Two of these per microscope, 4,000 a year: the body of a 10x eyepiece that drops into a standard 23.2 mm tube and lifts out by hand.

The tube's rim is the datum. Below it the tube is free for 19.5 mm. Two bought lenses and a stop ring of our own, in black anodised aluminium, are cemented in at these places:

- stop ring, 21.45 mm in diameter, from -10 to -6.5, with an 18 mm opening
- field lens, 20.95 mm, from +4 to +8
- eye lens, 15.95 mm, from +28.5 to +32.5, with a 14.4 mm dome up to +34

The whole 18 mm field must reach the eye lens, and the dome must not touch a table when the eyepiece is stood on its head. The two eyepieces come as close as 48 mm between axes, with the user's nose between them. Faces and fingers touch it; lens tissue and ethanol clean it.

The lenses must share an axis, so all seats are bored from the lower end: 21.5 mm for the stop ring, 21 mm for the field lens, then 16 mm for the eye lens. Each ends at a shoulder that sets the height, and every part slides in from below.

Between the lenses the bore is a cone from 20.4 to 16 mm. It narrows with the light instead of cutting it off, and its wide end forms the field lens's shoulder.

The barrel is 23.15 mm in diameter and 18 mm long, which slips into the tube with 0.05 mm of play and stays off its floor. Its thinnest wall is 0.8 mm, at the stop ring. Above, a 28 mm head rests on the rim and leaves 20 mm for the nose at the closest setting. It is 35 mm high, 1 mm above the dome.

Aluminium 6061 keeps it light. It is turned and anodised black, inside too, against reflections.

The part in FreeCAD (millimetres):

```python
"""Eyepiece."""

import FreeCAD as App
import Part
from FreeCAD import Vector

PLAY = 0.05
EYEPIECE_D = 23.2
FIELD_LENS_D, FIELD_STOP_D = 21, 21.5  # seats in the eyepiece


def turned(*outline, edge=0.25):
    """Revolves an outline of (diameter, z) about z, and breaks its square outside edges."""
    p = [Vector(d / 2, 0, z) for d, z in outline]
    sense, points = sum(a.cross(b).y for a, b in zip(p, p[1:] + p[:1])), []
    for a, b, c in zip(p[-1:] + p, p, p[1:] + p[:1]):
        u, v = (b - a).normalize(), (c - b).normalize()
        square = edge and b.x and u.cross(v).y * sense > 0 and abs(u.dot(v)) < 0.1 and min((b - a).Length, (c - b).Length) > 2.2 * edge
        points += [b - u * edge, b + v * edge] if square else [b]
    profile = Part.Face(Part.makePolygon(points + points[:1]))
    return profile.revolve(Vector(0, 0, 0), Vector(0, 0, 1), 360)


result = turned((FIELD_LENS_D, -6.5), (FIELD_STOP_D, -6.5), (FIELD_STOP_D, -18), (EYEPIECE_D - PLAY, -18), (EYEPIECE_D - PLAY, 0), (28, 0), (28, 33.5), (26, 35), (17, 35), (14.5, 33), (14.5, 32.5), (16, 32.5), (16, 28), (FIELD_LENS_D - 0.6, 8), (FIELD_LENS_D, 8))
Part.show(result)
```
